A robot's encoders keep counting on a lithium cell when the power is off. The cell sits on a small circuit board on top of the cast base and needs a lid that a fitter can take off.

Requirements:
- Board 62 × 90 mm, centred on the seat. Board and cell need 25 mm of height above the seat.
- Seat: a flat machined pad with four M4 threads at 66 × 130 mm, centred. The lid stands on a foam gasket that closes to 1.3 mm.
- A bracket on the turning part passes 52 mm above the seat.
- It must survive a knock from a boot or a dropped tool, and keep out cardboard dust.
- 300 a year; no budget for a mould or die.

With no tooling allowed and a boot-proof lid wanted, I mill it from a block of 6061-T6 and powder-coat it.

The block is 80 × 144 × 32 mm. On its gasket it stands 33.3 mm high, well under the passing bracket. One pocket, 70 × 120 and 29 deep, clears the board by 4 mm at each side and 15 at each end, and leaves a 3 mm roof. Its 8 mm corner radii allow a stout cutter at that depth.

The side walls are 5 mm. The end walls are 12 mm, because the screws pass down through them: each 4.5 mm hole keeps 4 mm of metal to the pocket's rounded corner. Long screws through the full height need no ledges or counterbores, and all the clamping goes straight down into the gasket. The outer corners are rounded to 5 mm.

CAD program (build123d, mm):

```python
"""Battery cover. z = 0 is its underside, which lies on the gasket, 1.3 mm above the seat."""

import math
from collections import namedtuple
from itertools import groupby
from build123d import *

DRAFT = 1.5
LEAD_IN = 0.5
PITCH = {3: 0.5, 4: 0.7, 5: 0.8, 6: 1, 8: 1.25, 10: 1.5, 12: 1.75, 14: 2}
CLEAR = {3: 3.4, 4: 4.5, 5: 5.5, 6: 6.6, 8: 9, 10: 11, 12: 13.5, 14: 15.5}
DRILL_POINT, SOCKET_POINT = 140, 118


def corners(w, h):
    return [(w / 2, h / 2), (-w / 2, h / 2), (-w / 2, -h / 2), (w / 2, -h / 2)]


def top(z, x=0, y=0):
    return Plane((x, y, z), (1, 0, 0), (0, 0, 1))


def under(z, x=0, y=0):
    return Plane((x, y, z), (1, 0, 0), (0, 0, -1))


Seat = namedtuple("Seat", "name face d height cored fit lead", defaults=(0, False, LEAD_IN))
Slot = namedtuple("Slot", "name face length w height")
PinSlot = namedtuple("PinSlot", "name face travel w height")
Flat = namedtuple("Flat", "name face w h height r", defaults=(10,))
Rim = namedtuple("Rim", "name face path d height")
Holes = namedtuple("Holes", "name face at kind d depth through fine way", defaults=(False, 0, 0))


def pitch_of(holes):
    return holes.fine or PITCH.get(holes.d, 0)


def turned(profile, plane=Plane.XY, round_off=()):
    """The (radius, height) outline revolved about the plane's normal; round_off: (corner number, radius)."""
    with BuildPart(mode=Mode.PRIVATE) as part:
        with BuildSketch(Plane.XZ) as section:
            Polygon(*profile, align=None)
            for k, r in round_off:
                fillet(section.vertices().sort_by_distance((*profile[k], 0))[0], r)
        revolve(axis=Axis.Z)
    return part.part.moved(plane.location)


def outline(points, radius=0):
    """A face from corners (x, y) or (x, y, own radius); a point in a list of its own is the middle of an arc."""
    stops = [p for p in points if not isinstance(p, list)]
    with BuildSketch(mode=Mode.PRIVATE) as sketch:
        with BuildLine():
            for k, p in enumerate(points):
                if not isinstance(p, list):
                    q, r = points[(k + 1) % len(points)], points[(k + 2) % len(points)]
                    ThreePointArc(p[:2], q[0], r[:2]) if isinstance(q, list) else Line(p[:2], q[:2])
        make_face()
        for p in stops:
            if r := p[2] if len(p) > 2 else radius:
                fillet(sketch.vertices().sort_by_distance((*p[:2], 0))[0], r)
    face = sketch.sketch.face()
    return face if face.normal_at().Z > 0 else -face


def drafted(face, plane, height, draft=DRAFT, edge=0):
    """The face raised from the plane, narrowing by the draft, with the edges of its end rounded."""
    face, way = face.moved(plane.location), plane.z_dir * height
    solid = Solid.extrude_taper(face, way, draft) if draft else Solid.extrude(face, way)
    return solid.fillet(edge, solid.edges().group_by(Axis(plane.origin, way))[-1]) if edge else solid


def oblong(w, h, r, x=0, y=0):
    return outline([(x + a, y + b) for a, b in corners(w, h)], r)


def hole_depth(holes):
    """How deep the drill's full diameter goes."""
    if holes.kind == "tap":
        return holes.way or holes.depth + (3.8 if holes.through else 3.5) * pitch_of(holes)
    return holes.depth + (1 if holes.through else 1.5 if holes.kind == "ream" else 0)


def drill_size(holes):
    return {"tap": round(holes.d - pitch_of(holes) + 0.01, 1), "ream": holes.d - 0.15, "socket": holes.d - 0.15, "sunk": CLEAR.get(holes.d)}.get(holes.kind, holes.d)


def cutters(features):
    """What the tools take away for each feature."""
    for f in features:
        if isinstance(f, Seat):
            r, lead = f.d / 2, f.lead
            mouth = [(r, f.height - lead), (r + lead, f.height), (r + lead, f.height + 0.01), (0, f.height + 0.01)] if f.fit else [(r, f.height), (0, f.height)]
            yield turned([(0, 0), (r, 0), *mouth], f.face)
        elif isinstance(f, Slot):
            with BuildSketch(mode=Mode.PRIVATE) as slot:
                SlotCenterPoint((f.length / 2, 0), (f.length, 0), f.w)
            yield drafted(slot.sketch.face(), f.face, f.height + 0.5, 0)
        elif isinstance(f, PinSlot):
            with BuildPart(mode=Mode.PRIVATE) as slot:
                for z, w in ((0, f.w), (f.height - LEAD_IN, f.w), (f.height + 0.01, f.w + 2 * LEAD_IN + 0.02)):
                    with BuildSketch(top(z)):
                        SlotCenterToCenter(f.travel, w)
                loft(ruled=True)
            yield slot.part.moved(f.face.location)
        elif isinstance(f, Flat):
            yield drafted(oblong(f.w, f.h, f.r), f.face, f.height, 0)
        elif isinstance(f, Rim):
            yield drafted(Face(outline(f.path).outer_wire().offset_2d(f.d / 2)), f.face, f.height, 0)
        else:
            core, deep = drill_size(f) / 2, hole_depth(f)
            tip = 0 if f.kind == "counterbore" else core / math.tan(math.radians((SOCKET_POINT if f.kind == "socket" else DRILL_POINT) / 2))
            reamed = [(f.d / 2 + LEAD_IN, 0), (f.d / 2, -LEAD_IN), (f.d / 2, -deep)]
            wall = {"sunk": [(1.14 * f.d, 0), (1.14 * f.d, -0.1), (core, core - 1.14 * f.d - 0.1)],
                    "tap": [(f.d / 2, 0), (f.d / 2, -f.depth), (core, -f.depth)],
                    "ream": reamed, "socket": reamed}.get(f.kind, [(core, 0)])
            tool = turned([(0, 1), (wall[0][0], 1), *wall, (core, -deep), (0, -deep - tip)])
            yield from (tool.moved(f.face.location * Pos(*p)) for p in f.at)


def machine(features):
    """Cuts the features, in their order, from the part that is being built."""
    for _, batch in groupby(features, type):
        add(list(cutters(batch)), mode=Mode.SUBTRACT)


BATTERY_COVER = (80, 144, 32)
BATTERY_SCREWS = corners(66, 130)
BATTERY_COVER_R, BATTERY_ROOM = 5, (70, 120, 8)
BATTERY_COVER_FEATURES = [Flat("room for the board", under(BATTERY_COVER[2] - 3), *BATTERY_ROOM[:2], BATTERY_COVER[2] - 3, BATTERY_ROOM[2]),
                          Holes("screw holes", under(0), BATTERY_SCREWS, "drill", CLEAR[4], BATTERY_COVER[2], True)]

with BuildPart() as part:
    with BuildSketch():
        RectangleRounded(*BATTERY_COVER[:2], BATTERY_COVER_R)
    extrude(amount=BATTERY_COVER[2])
    machine(BATTERY_COVER_FEATURES)

result = part.part
```
